- Rear lid of a small loudspeaker drum in a toy electronics kit; it also keeps the loudspeaker tight against its grille.
- Datum: the drum's centre; z toward the grille, y up.
- The drum is open at z -12, with a 49.8 mm bore. A hollow foot continues it downward, 17.8 mm wide inside, to y -35.
- The drum's wall has four slots, 4.5 mm wide, from z -10 to -8: at x ±7 in the upper half and x ±15 in the lower.
- The loudspeaker's back is at z 0.8. A foam pad on it, 16 mm across and 2 mm thick, should be squeezed by 0.6 mm.
- Wires run down through the foot.
- No tool should be needed to fit it. Indoor use, 20,000 a year.

The lid has two jobs, closing and pressing, and one moulding does both. A disc of 49.5 mm, 1.6 mm thick, fills the bore with 0.15 mm a side. A 17.5 mm wide tongue runs down from it to close the foot behind the wires.

From the middle rises a tube of 14 mm, inside the pad's 16 mm. It ends at z -0.6, where the free pad would reach z -1.2, so it squeezes the foam by 0.6 mm. This holds the loudspeaker without screws and takes up its height tolerance. The tube is hollow, to keep the sink mark on the outside small. Its wall is still 1.4 mm at the root, 88% of the lid's 1.6 mm, where about 60% is the usual limit, so a faint ring can show. For a clean outside, the tube's bore must grow from 11.4 to 12.3 mm at its mouth, which leaves 0.95 mm at the root.

Four short barbs, 3.9 mm wide, stand 0.55 mm beyond the rim and snap into the drum's slots. Their sloping fronts let the lid be pushed home by thumb. ABS is springy enough for that, and the injection mould's parting steps up outside each barb, so no slide is needed.

The part in build123d (millimetres):

```python
"""Speaker back."""

import functools
import math
from build123d import *

BORE_DRAFT = 0.6
LAYER = 7.2
FLANGE_T = 0.4
TOP = LAYER - FLANGE_T
DRUM_D = 53
DRUM_DEPTH = 24
DRUM_Z = 41.8
DRUM_WALL = 1.6
NECK_W = 21
CLIPS = [(-7, 1), (7, 1), (-15, -1), (15, -1)]
CLIP_W, CLIP_Z = 4.5, -9
DRIVER_H = 9
PAD_T = 2
PAD_SQUEEZE = 0.6
BASE = (Align.CENTER, Align.CENTER, Align.MIN)


def post(d, z0, z1, mode=Mode.ADD, draft=BORE_DRAFT):
    """A round boss or cored hole, d across at z0, that narrows toward z1."""
    end = d / 2 - abs(z1 - z0) * math.tan(math.radians(draft))
    radii = (d / 2, end) if z1 > z0 else (end, d / 2)
    with Locations((0, 0, min(z0, z1))):
        if draft:
            Cone(*radii, abs(z1 - z0), align=BASE, mode=mode)
        else:
            Cylinder(d / 2, abs(z1 - z0), align=BASE, mode=mode)


def disc(d, z0, z1, mode=Mode.ADD):
    post(d, z0, z1, mode, draft=0)


def slab(x0, x1, y0, y1, z0, z1, mode=Mode.ADD):
    with Locations(((x0 + x1) / 2, (y0 + y1) / 2, (z0 + z1) / 2)):
        Box(abs(x1 - x0), abs(y1 - y0), abs(z1 - z0), mode=mode)


def turned(points):
    """Revolves an (r, z) outline about z."""
    with BuildSketch(Plane.XZ) as outline:
        Polygon(*points, align=None)
    revolve(outline.sketch, Axis.Z)


DRUM_FRONT, DRUM_BACK = DRUM_DEPTH / 2, -DRUM_DEPTH / 2
GRILLE_BACK = DRUM_FRONT - 0.6 - DRUM_WALL
DRUM_BORE, NECK_FOOT = DRUM_D - 2 * DRUM_WALL, TOP - DRUM_Z
BACK_INSIDE = DRUM_BACK + DRUM_WALL


def clip_barbs():
    rim = DRUM_BORE / 2 - 0.15
    with BuildPart() as p:
        turned([(rim - 1.1, BACK_INSIDE), (rim, BACK_INSIDE), (rim, CLIP_Z - 0.95), (rim + 0.55, CLIP_Z - 0.95), (rim + 0.55, CLIP_Z - 0.5), (rim - 0.1, CLIP_Z + 0.9), (rim - 1.1, CLIP_Z + 0.9)])
        with BuildSketch() as lanes:
            with Locations(*[(x, way * DRUM_D / 2) for x, way in CLIPS]):
                Rectangle(CLIP_W - 0.6, DRUM_D / 2)
        extrude(lanes.sketch, amount=DRUM_DEPTH, both=True, mode=Mode.INTERSECT)
    return p.part


@functools.cache
def make_speaker_back():
    reach = GRILLE_BACK - DRIVER_H - PAD_T + PAD_SQUEEZE
    with BuildPart() as p:
        disc(DRUM_BORE - 0.3, DRUM_BACK, BACK_INSIDE)
        slab(-NECK_W / 2 + DRUM_WALL + 0.15, NECK_W / 2 - DRUM_WALL - 0.15, NECK_FOOT + 0.2, 0, DRUM_BACK, BACK_INSIDE)
        add(clip_barbs())
        post(14, BACK_INSIDE, reach)  # presses the driver onto the grille through its pad
        post(11.4, reach, BACK_INSIDE, Mode.SUBTRACT)
    return p.part


result = make_speaker_back()
```
